- Tightens a spring clamp on two cable screens by fingers alone; no tool may be needed.
- Thread: M3 × 0.5 in a steel deck, 2.8 long from the deck's top, open below. Nothing may reach lower than 10 mm under the deck's top.
- Clamp: 0.8 thick at the screw, 3.2 hole, flat over 5.1. It lies on the deck when empty and must be free to rise 3 with the screw still held by its full thread.
- The clamp's wings rise on both sides. They leave 9.9 between them at 3.6 above the flat, and more further up. Their tops are 5.2 above the flat.
- Axial force: 140 N.
- Indoor use, handled often. 240,000 a year.

Fingers must reach a knob that sits between two wings. A neck 5 across and 3.6 high lifts it, and its lower face is the shoulder that presses the clamp, just inside the 5.1 flat. The knob is 8 across, so it clears the wings, and 5 high, so 3.4 of it stands above them. It has 24 straight grooves, 0.2 deep, for grip.

The torque is about 0.2 × 140 × 3 = 84 N mm, or 21 N at the knob's rim, which two fingers manage.

The shank is 9.5 long. With the clamp down it ends 8.7 below the deck's top, inside the 10 allowed. With the clamp raised 3 it still reaches 5.7 down, well past the 2.8 of thread. A cone at its tip helps it find the hole.

At this number the screw is cold headed from C10C steel, with thread and knurl rolled, and nickel plated against handling.

CAD program (CadQuery, mm):

```python
"""Thumb screw. z = 0 is its shoulder, which lies 0.8 above the deck's top when the clamp is down."""

import cadquery as cq

KNOB_D, KNOB_H, KNOB_EDGE, NECK_D, NECK_H, KNURLS, KNURL_DEPTH = 8, 5, 0.6, 5, 3.6, 24, 0.2
THUMB_D, THUMB_PITCH, THUMB_L = 3, 0.5, 9.5
KNOB = [(NECK_D / 2, 0), (NECK_D / 2, NECK_H), (KNOB_D / 2 - KNOB_EDGE / 2, NECK_H), (KNOB_D / 2, NECK_H + KNOB_EDGE / 2),
        (KNOB_D / 2, NECK_H + KNOB_H - KNOB_EDGE), (KNOB_D / 2 - KNOB_EDGE, NECK_H + KNOB_H), (0, NECK_H + KNOB_H)]

screw = (
    cq.Workplane("XZ")
    .polyline([(0, -THUMB_L), (THUMB_D / 2 - THUMB_PITCH, -THUMB_L), (THUMB_D / 2, THUMB_PITCH - THUMB_L),
               (THUMB_D / 2, 0), *KNOB])
    .close()
    .revolve(360, (0, 0), (0, 1))
)

# straight knurl
knurl = (
    cq.Workplane("XY", origin=(0, 0, NECK_H))
    .polarArray(KNOB_D / 2, 0, 360, KNURLS)
    .polygon(4, 2 * KNURL_DEPTH)
    .extrude(KNOB_H)
)

result = screw.cut(knurl)
```
